A packaging machine stands on two hollow base beams, 150 mm wide with an 8 mm wall and 16 mm outer corner radii. Near each beam end a bought levelling foot with an M20 spindle carries it. I need the piece that joins spindle and beam. The beam's underside has a 22 mm hole on its centre line for the spindle, which may stand up inside the beam. A lock nut, 30 across flats, tightens from below.

Machine and load come to about 41 kN; on an uneven floor two feet may take it all, so reckon on 20 kN straight down through one spindle. The floor is wet. We need 160 a year.

The spindle needs enough thread, and the beam's 8 mm wall would give only three turns of M20. A 20 mm plate under the beam gives eight, and the 20 kN passes up into the beam as plain pressure, so the weld only holds the plate in place.

It is laser-cut from S235, which welds to the beam without trouble, then drilled and tapped M20 in the middle. Across the beam it measures 110 mm, inside the 118 mm that is flat between the corner radii, so a fillet weld can run along both sides. Along the beam it is 120 mm. The 10 mm corner radii let the weld run round without a stop. The lock nut bears on the flat underside. Paint goes on after welding, with the beam.

The model, in FreeCAD:

```python
"""Foot pad."""

import FreeCAD as App
import Part
from FreeCAD import Vector

FOOT_PAD = (120, 20)

width, depth, height = FOOT_PAD[0] - 10, FOOT_PAD[0], FOOT_PAD[1]

pad = Part.makeBox(width, depth, height, Vector(-width / 2, -depth / 2, 0))
corners = [e for e in pad.Edges if abs(e.CenterOfMass.z - height / 2) < 1e-6]
pad = pad.makeFillet(10, corners)

hole = Part.makeCylinder(20 / 2, height + 2, Vector(0, 0, -1))

result = pad.cut(hole)
Part.show(result)
```
